This lid closes the back of a small walking robot, over its plugs, and carries its charger board. x runs from the middle to the robot's left, y backward from the frame's flat rear face, z up from the hip axes; mm.

- Frame: 66 wide up to z = 28, about 49 above, where its sides are open for the shoulder servos; top at z = 63.2; spigots 3.4 across, 1 high, with pilots for 1.7 x 6 screws, at x, z = ±16.5, 60.7 and ±29, 13.
- Plugs reach y = 22.6; their leads bend behind them.
- Charger board: rear face y = 23, holes at ±17, 50. USB socket 7.5 x 2.5 at 0, 58.2, mouth at y = 28.2. The boards get warm.
- Leads, plugged before the lid goes on: ten from below, within x = ±20, near y = 9; two a side at z = 55.5, to y = 19.
- Switch knob: left side, y = 2.75, z = 38 to 42, reaching x = 34.3; no accidental switching.
- Room: x = ±36.5, z = 8 to 65.
- Load: 50 N, lying on its back.
- 5,000 a year.

The plugs and the bend of their leads set the depth. Plugs end at 22.6 mm, about 5 mm is left for the bend, and a 1.5 mm wall brings the lid to 29.1 mm. It is moulded in ABS and drawn off toward the rim.

All notches for leads and switch are open to that rim, so the lid slides on over leads that are already plugged. Four deep wells bring the screw heads down near the frame, where 6 mm screws are long enough. Counterbores fit the spigots with 0.2 mm of play.

Two bosses, 4.6 mm high, hold the charger board, and a hole of 8.5 by 3.5 mm clears its socket. Seven slots let warm air out. Beside the switch, two ribs stand 1.9 mm out, 0.6 mm higher than the knob. The rim's sides hang free above z = 28, so it meets the frame on only about 130 mm². Lying on its back, 50 N makes about 0.4 MPa there, which ABS bears easily.

The part in CadQuery (millimetres):

```python
"""Back cover. A plain lid over the controller board and its plugs; it carries the charger board.

The frame's rear face, from which the brief counts y, lies at y = 11.4 here; x and z are the brief's.
"""

import math
import cadquery as cq

DRAFT = 0.7
SLOPE = math.tan(math.radians(DRAFT))
WALL = 1.5
INSIDE_R = 0.7  # where two walls meet
SHUT_OFF = 3.5  # the lean of an edge along which the mould's halves shut on each other
EAR_Z = 3.7
PILOT_D = 1.36
CLEAR_D = 1.9
WELL_D = 3.8
PILOT_DEPTH = 5.1
BOSS_D = 4.2
FORK = 16.3
SPIGOT_D, SPIGOT_H, SPIGOT_PLAY = 3.4, 1, 0.2  # locates a torso shell at each of its screws
BLOCK_REAR = 24
ROLL_Y = BLOCK_REAR - FORK
TORSO_X = 33
TORSO_REAR = ROLL_Y + EAR_Z
SHELL_LOW = 9
SHELL_TOP = 64
BACK_SCREWS = [(s * x, z) for x, z in ((16.5, 60.7), (29, 13)) for s in (-1, 1)]
BACK_Y, BACK_R = 40.5, 4
ARM_NOTCH_Y, ARM_NOTCH_Z, ARM_NOTCH_W, LEG_NOTCH_X, LEG_NOTCH_Y = 32, 55.5, 7, 20, 23.4
TUBE_R, VENTS, VENT_PITCH, VENT_W, VENT_Z = 3, 7, 4, 1.8, (40, 54)
BOARD_Y, BOARD_T, BOARD_EDGE = 15.9, 1.6, 30.8
SWITCH = (3.6, 9, 3.5)
GUARD_H = 1.9
SWITCH_AT = (SWITCH[0] / 2 - BOARD_EDGE, 40)  # -x and z; in front of the controller board, facing the robot's left
CHARGER_Y = 32.8
CHARGER_HOLES = [(s * 17, 50) for s in (-1, 1)]
JACK_AT = (0, 58.2)
JACK = (7.5, 2.5, 5.2)


def across_y(y):
    """The plane at y whose sketch coordinates are x and z; it faces forward."""
    return cq.Workplane("XZ", origin=(0, y, 0))


def both_sides(half):
    """A closed outline from its half at positive x."""
    return [*half, *[(-x, *rest) for x, *rest in reversed(half) if x]]


def outline(points):
    """A polygon; a third number rounds that corner."""
    sketch = cq.Sketch().polygon([p[:2] for p in [*points, points[0]]])
    for x, y, radius in (p for p in points if len(p) > 2):
        sketch = sketch.vertices(cq.selectors.NearestToPointSelector((x, y, 0))).fillet(radius).reset()
    return sketch


def back_body(inset):
    """The back cover's outside, or a body that lies inset within it."""
    section = (
        cq.Sketch()
        .rect(2 * (TORSO_X - inset), SHELL_TOP - SHELL_LOW - 2 * inset)
        .vertices()
        .fillet(BACK_R + 0.8 - inset)
        .reset()
    )
    return (
        across_y(TORSO_REAR)
        .center(0, (SHELL_LOW + SHELL_TOP) / 2)
        .placeSketch(section)
        .extrude(TORSO_REAR + inset - BACK_Y, taper=DRAFT)
        .faces(">Y")
        .edges()
        .fillet(BACK_R - inset)
    )


def notch(x0, x1, z0, z1, end_y):
    """A notch from the rim to end_y."""
    return (
        across_y(TORSO_REAR)
        .center((x0 + x1) / 2, (z0 + z1) / 2)
        .rect(abs(x1 - x0), z1 - z0)
        .extrude(TORSO_REAR - end_y, taper=SHUT_OFF)
    )


def cover_notches():
    """All are open to the rim, so that the cover goes on over leads that are plugged: for the legs, each arm and the switch."""
    inner, outer, knob = TORSO_X - WALL - 2, TORSO_X + GUARD_H + 1, (SWITCH[1] - 1) / 2
    notches = notch(-LEG_NOTCH_X, LEG_NOTCH_X, SHELL_LOW - 1, SHELL_LOW + WALL + 1.5, LEG_NOTCH_Y)
    for s in (-1, 1):
        notches = notches.union(
            notch(s * inner, s * outer, ARM_NOTCH_Z - ARM_NOTCH_W / 2, ARM_NOTCH_Z + ARM_NOTCH_W / 2, ARM_NOTCH_Y)
        )
    return notches.union(notch(inner, outer, SWITCH_AT[1] - knob, SWITCH_AT[1] + knob, BOARD_Y + 0.4))


def cover_room():
    """The back cover's hollow, between the tubes of its four screws and round the charger board's bosses."""
    (high_x, high_z), (low_x, low_z), x, top, low = BACK_SCREWS[1], BACK_SCREWS[3], TORSO_X - WALL, SHELL_TOP - WALL, SHELL_LOW + WALL
    half, round_r = TUBE_R, TUBE_R - 0.1
    section = [(low_x - half, low, 1.1), (low_x - half, low_z + half, round_r), (x, low_z + half, 1.1), (x, top, BACK_R + 0.8 - WALL),
               (high_x + half, top, 1.1), (high_x + half, high_z - half, round_r), (high_x - half, high_z - half, round_r), (high_x - half, top, 1.1)]
    h, r = BACK_Y - WALL - CHARGER_Y - BOARD_T, BOSS_D / 2
    room = (
        across_y(TORSO_REAR)
        .placeSketch(outline(both_sides(section)))
        .extrude(TORSO_REAR + WALL - BACK_Y, taper=DRAFT)
        .faces(">Y")
        .edges()
        .fillet(INSIDE_R)
        .intersect(back_body(WALL - 0.1))
    )
    boss = outline([(0, 0), (r, 0), (r + 0.1, h, INSIDE_R), (r + 1, h), (r + 1, h + 0.5), (0, h + 0.5)])
    for boss_x, boss_z in CHARGER_HOLES:
        room = room.cut(
            cq.Workplane("XY", origin=(boss_x, CHARGER_Y + BOARD_T, boss_z))
            .placeSketch(boss)
            .revolve(360, (0, 0, 0), (0, 1, 0))
        )
    return room


cover = back_body(0)
guard = [(TORSO_X - 1, TORSO_REAR), (TORSO_X + GUARD_H, TORSO_REAR), (TORSO_X + GUARD_H - 0.1, BOARD_Y + 1, 1), (TORSO_X - 1, BOARD_Y + 7)]
for s in (-1, 1):  # the switch's knob lies between two ribs that stand higher
    cover = cover.union(
        cq.Workplane("XY", origin=(0, 0, SWITCH_AT[1] + s * (SWITCH[1] / 2 + 0.6)))
        .placeSketch(outline(guard))
        .extrude(0.7, both=True)
    )
cover = cover.cut(cover_room())

# Blind screw pilots in the charger board's bosses
cover = cover.cut(
    across_y(CHARGER_Y + BOARD_T)
    .pushPoints(CHARGER_HOLES)
    .circle((PILOT_D + PILOT_DEPTH * SLOPE) / 2)
    .extrude(-PILOT_DEPTH, taper=DRAFT)
)

cover = cover.cut(
    across_y(BACK_Y)
    .pushPoints(BACK_SCREWS)
    .circle((WELL_D + 0.5) / 2)
    .extrude(BACK_Y - TORSO_REAR - WALL - SPIGOT_H, taper=DRAFT)
)

# Counterbores and screw holes at the rim
rim = across_y(TORSO_REAR).pushPoints(BACK_SCREWS)
cover = cover.cut(rim.circle((SPIGOT_D + SPIGOT_PLAY) / 2).extrude(-(SPIGOT_H + 0.1)))
rim = across_y(TORSO_REAR).pushPoints(BACK_SCREWS)
cover = cover.cut(rim.circle(CLEAR_D / 2).extrude(-(SPIGOT_H + WALL)))

cover = cover.cut(cover_notches())

vents = (
    across_y(BACK_Y)
    .center(0, sum(VENT_Z) / 2)
    .rarray(VENT_PITCH, 1, VENTS, 1)
    .slot2D(VENT_Z[1] - VENT_Z[0], VENT_W, 90)
    .extrude(WALL + 0.2)
)
jack = (
    across_y(BACK_Y)
    .center(*JACK_AT)
    .rect(JACK[0] + 1, JACK[1] + 1)
    .extrude(WALL + 0.2)
    .edges("|Y")
    .fillet(0.6)
)
cover = cover.cut(vents).cut(jack)

result = cover
```
